A torch plate tilts against a fixed block of anodised aluminium, and a pivot joins them. Start from the plate's front face.

The plate has a slot 16 mm long, 10 mm wide and 4 mm deep, with corners of 3.2 mm radius and an M6 thread in its floor. A 1 mm washer separates plate and block. The block is 26 mm thick, with a 14 mm reamed bore. Its outer face has a seat 18.5 mm across and 4 mm deep, and nothing may stand out of it.

The pivot must turn with the plate. The block is slit and pinches the pivot to lock the tilt, so up to 5 N m passes from plate to pivot. Unlocked, the plate must swing freely without dropping off. Dust gets in, and nobody will oil it. Make 400 a year.

The pivot has to be fixed to the plate, free in the block, and strong in torsion at its end. Phosphor bronze runs dry in anodised aluminium without seizing.

The shank is 13.96 mm in the 14 mm bore. An 18 mm head, 3.8 mm thick, lies in the 4 mm seat, so the joint keeps 0.2 mm of end play when unlocked. The whole part is 31 mm long and reaches the slot's floor.

Two flats make a tenon 9.9 mm wide for the 10 mm slot. The screw alone could work loose under 5 N m, while the tenon carries it in shape: about 760 N on each half flat, or some 39 MPa on average and twice that at the corners. A 6.6 mm hole runs through the middle, countersunk in the head, so one M6 screw clamps the pivot to the plate and stays flush.

CAD program (CadQuery, mm):

```python
"""Bevel pivot. Z = 0 is the head's outer face; Z runs toward the plate, whose front face lies at Z = 27."""

import cadquery as cq

LEAD = 0.5  # lead-in chamfer
RUN = 0.04  # comes off a shaft that runs or slides
END_PLAY = 0.2
CLEAR = {3: 3.4, 4: 4.5, 5: 5.5, 6: 6.6}
HOLDER_Y = (-27, -1)
PIVOT_D, PIVOT_HEAD, PIVOT_HEAD_T, PIVOT_FLATS, PIVOT_TENON = 14, 18, 4, 10, 4
TENON_W = PIVOT_FLATS - 0.1  # it drops into the anodised mortise, and the pivot's screw clamps it there


def sunk(body, m):
    """Clearance and countersink for an ISO 10642 screw."""
    return body.faces("<Z").workplane(origin=(0, 0, 0)).cskHole(CLEAR[m], round(2.24 * m + 0.04, 1), 90)


PIVOT_L = PIVOT_TENON - HOLDER_Y[0]

head_r, shaft_r = PIVOT_HEAD / 2, (PIVOT_D - RUN) / 2
head_t = PIVOT_HEAD_T - END_PLAY

pivot = (
    cq.Workplane("XZ")
    .polyline([
        (0, 0),
        (head_r - LEAD, 0),
        (head_r, LEAD),
        (head_r, head_t),
        (shaft_r, head_t),
        (shaft_r, PIVOT_L - LEAD),
        (shaft_r - LEAD, PIVOT_L),
        (0, PIVOT_L),
    ])
    .close()
    .revolve(360, (0, 0), (0, 1))
)

# tenon
flats = (
    cq.Workplane("XY", origin=(0, 0, PIVOT_L - PIVOT_TENON - END_PLAY))
    .pushPoints([(0, TENON_W / 2 + 10), (0, -TENON_W / 2 - 10)])
    .rect(40, 20)
    .extrude(PIVOT_TENON + END_PLAY)
)
pivot = pivot.cut(flats)

result = sunk(pivot, 6)
```
